This casing of a small turbomolecular pump holds the stator stack. It also aligns the rotor's upper bearing, carried in the inlet flange, with the lower one in the base. Heights start at the base's joint face.

- Base: 69.97 mm spigot, 3.5 mm high, with a 70 x 2 mm O-ring round it. Four M5 screws at 45°, 135°, 225° and 315° on an 84 mm circle reach 8 mm up.
- Stack: 69.95 mm rings up to 82.8 mm, under a wave spring 1.7 mm high at 160 N.
- Inlet flange, 304L: 69 mm bore from 87.5 to 94 mm, then 66 mm. The joint is permanent and gas-tight. M8 washers, 16 mm wide, go behind it on a 92.2 mm circle.
- Vent screw: G 1/8, 11 mm shank, 16 mm collar, 10 x 1.5 mm O-ring, at 240° and 15.5 mm.

A seizure sends 660 Nm from base to flange. Inside is high vacuum; bake-out brings 70 °C. We build 1,500 a year.

The casing must align two bearings, hold vacuum and join a 304L flange for good. I turn it from 304L, which welds to the flange and bakes cleanly.

One 70 mm bore takes both the base's spigot, with 0.03 mm play, and the stator rings. It ends in a shoulder at 84.5 mm for the wave spring, so the housing still seats metal to metal on the base. A recess 1.5 mm deep squeezes the 2 mm O-ring by a quarter.

The 95 mm collar gives the M5 and vent threads their metal. The vent's spot face lies 46.5 mm from the axis, which keeps the 11 mm shank 0.5 mm off the stack. Higher up, a 73.5 mm neck lets the flange washers past from below with 1.35 mm to spare.

The weakest ring is the spigot that enters the flange, 68.95 mm outside and 66 mm inside. In a seizure it sees 660,000 x 34.5 / 356,000 = 64 MPa of shear, which 304L carries. It is welded from inside, so no crevice faces the vacuum.

The part in OpenSCAD (millimetres):

```openscad
// Housing.

$fn = 96;

EDGE = 0.2;  // broken edges
SLIP = 0.05;
// threads: [d, pitch, core]
M5 = [5, 0.8, 4.2];
G8 = [9.728, 0.907, 8.8];
THIN_GLAND = 1.15;
GLAND = 1.5;
FLANGE_Z = 130.5;
THROAT_D = 66;
BODY_D = 95;
BASE_TOP = 43;
COLLAR_TOP = 73;
WAIST_D = 84;
WAIST_TOP = 107.5;
NECK_D = 73.5;
STACK_BORE = 70;
STACK_TOP = 127.5;
WELD_D = 69;
WELD_Z = 137;
SEAL_GLAND_D = 75.5;
TIE_CIRCLE = 84;
TIES = 4;
TIE_AT = 45;
TIE_DEPTH = 10;
VENT_AT = 240;
VENT_Z = 58.5;
VENT_R = 46.5;
VENT_FACE = 17;
VENT_GLAND = 13.5;
VENT_THREAD = G8;
VENT_DEPTH = 14;
eps = 0.01;

// Turned contour as [radius, z above origin], from steps of [diameter, top, chamfer].
function stepped(origin, steps, bore = false) =
    let (way = bore ? -1 : 1, last = len(steps) - 1)
    [for (i = [0:last])
        let (
            d = steps[i][0],
            c = len(steps[i]) > 2 ? steps[i][2] : EDGE,
            low = i == 0 ? 0 : steps[i - 1][1] - origin,
            high = steps[i][1] - origin,
            proud_low = i == 0 ? true : way * (d - steps[i - 1][0]) > 2 * c,
            proud_high = i == last ? true : way * (d - steps[i + 1][0]) > 2 * c
        )
        each concat(
            proud_low ? [[d / 2 - way * c, low], [d / 2, low + c]] : [[d / 2, low]],
            proud_high ? [[d / 2, high - c], [d / 2 - way * c, high]] : [[d / 2, high]]
        )
    ];

// Half section between two contours, to revolve.
module section(outside, inside) {
    polygon(concat(outside, [for (i = [len(inside) - 1:-1:0]) inside[i]]));
}

// Place on the pump's side: z points inward.
module radial(angle, r, z) {
    rotate([0, 0, angle]) translate([r, 0, z]) rotate([0, -90, 0]) children();
}

// Cutters run along +z from the face at z = 0.
module hole(d, depth) {
    translate([0, 0, -eps]) cylinder(d = d, h = depth + eps);
}

module tapped(thread, depth) {
    hole(thread[0], depth);
    hole(thread[2], depth + 3 * thread[1]);
}

module vent_hole() {
    hole(VENT_GLAND, THIN_GLAND);
    translate([0, 0, -2]) cylinder(d = VENT_FACE, h = 2);
    tapped(VENT_THREAD, VENT_DEPTH);
}

module housing() {
    difference() {
        rotate_extrude($fn = 240)
            section(
                stepped(BASE_TOP, [
                    [BODY_D, COLLAR_TOP, 0.5],
                    [WAIST_D, WAIST_TOP, 1.5],
                    [NECK_D, FLANGE_Z, 0.7],
                    [WELD_D - SLIP, WELD_Z]
                ]),
                stepped(BASE_TOP, [
                    [SEAL_GLAND_D, BASE_TOP + GLAND],
                    [STACK_BORE, STACK_TOP, 0.3],
                    [THROAT_D, WELD_Z]
                ], bore = true)
            );
        radial(VENT_AT, VENT_R, VENT_Z - BASE_TOP) vent_hole();
        for (i = [0:TIES - 1])
            rotate([0, 0, TIE_AT + i * 360 / TIES])
                translate([TIE_CIRCLE / 2, 0, 0])
                    tapped(M5, TIE_DEPTH);
    }
}

housing();
```
